Where a robot's cable loom passes through a wall, a gland seals it but can't hold it. This part hangs under the wall and, with a separate cap, grips the loom so that a 150 N pull never reaches the plugs.

Datum: gland axis, z 0 on the wall's underside.

- Wall holes for two M4 screws from above at x 7, y ±34
- Gland thread and lock nut reach down to z −8; the nut is 46 mm across flats, 53 across corners
- The loom runs in a slit rubber insert, 39 mm dia and 14 high, to be squeezed to 37
- The cap closes from −x with two M4 screws at y ±27.5, at the insert's mid height
- The loom is gripped in the open first, then the whole clamp is raised to the wall
- 400 a year

The grip has to sit below the lock nut while its screws reach the wall beside it. That gives a half ring on two legs, milled from a 6061 block with the legs up.

The legs are 12 mm high, which clears the nut and thread by 4 mm, and stand 57 mm apart, past the nut's 53 mm corners. Below them the half ring is 14 mm high, like the insert, with a 37 mm bore and a 4.5 mm wall. Its face stops 0.5 mm short of the axis, so that cap and saddle squeeze rubber before they touch.

The ears reach 13 mm from the axis. The wall screws at x 7 thus have metal on both sides, and their threads run 11 mm down the legs. The M4 threads for the cap go right through the ears, so no nuts are needed behind them.

The model, in CadQuery:

```python
"""Loom saddle. Hangs under the gland on two legs. With its cap it squeezes a slit insert on to every lead, and so takes the pull off the plugs."""

import math
import cadquery as cq

PITCH = {3: 0.5, 4: 0.7, 5: 0.8, 6: 1, 8: 1.25}
DRILL_POINT = 140
INSERT_H = 14
LOOM_BORE = 37
LOOM_R = 23
LOOM_LEG_H = 12
LOOM_LEG_W = 9.5
LOOM_FILLET = 4.5
LOOM_SADDLE = (13, 38)
LOOM_SCREW_Y = 27.5
LOOM_THREAD_L = 11
LOOM_MOUNTS = [(7, side * 34) for side in (-1, 1)]
CLAMP_GAP = 0.5


def tan(degrees):
    return math.tan(math.radians(degrees))


def drill_depth(d, depth):
    return depth + 3 * PITCH[d]


def tapped(d, depth):
    """A blind thread, with its deeper core hole."""
    core = (d - PITCH[d]) / 2
    bottom = -drill_depth(d, depth)
    return (
        cq.Workplane("XZ")
        .polyline([
            (0, 0),
            (d / 2, 0),
            (d / 2, -depth),
            (core, -depth),
            (core, bottom),
            (0, bottom - core / tan(DRILL_POINT / 2)),
        ])
        .close()
        .revolve(360, (0, 0, 0), (0, 1, 0))
    )


LOOM_H = LOOM_LEG_H + INSERT_H
LOOM_SCREWS = [(side * LOOM_SCREW_Y, INSERT_H / 2 - LOOM_H) for side in (-1, 1)]


def loom_body(ear, half):
    """Half a ring with two ears, open toward -x."""
    corner = math.sqrt(LOOM_R**2 - ear**2)
    return (
        cq.Workplane("XY")
        .moveTo(CLAMP_GAP, -half)
        .lineTo(ear, -half)
        .lineTo(ear, -corner)
        .threePointArc((LOOM_R, 0), (ear, corner))
        .lineTo(ear, half)
        .lineTo(CLAMP_GAP, half)
        .close()
        .extrude(-LOOM_H)
        .edges("|Z")
        .edges("not(<Y or >Y)")
        .fillet(LOOM_FILLET)
        .copyWorkplane(cq.Workplane("XY"))
        .circle(LOOM_BORE / 2)
        .cutBlind(-LOOM_H)
    )


ear, half = LOOM_SADDLE
body = (
    loom_body(ear, half)
    .copyWorkplane(cq.Workplane("XY"))
    .rect(4 * LOOM_R, 2 * (half - LOOM_LEG_W))
    .cutBlind(-LOOM_LEG_H)
)
for x, y in LOOM_MOUNTS:
    body = body.cut(tapped(4, LOOM_THREAD_L).translate((x, y, 0)))

result = (
    body.copyWorkplane(cq.Workplane("YZ", origin=(ear, 0, 0)))
    .pushPoints(LOOM_SCREWS)
    .circle(4 / 2)
    .cutBlind(-ear)
)
```
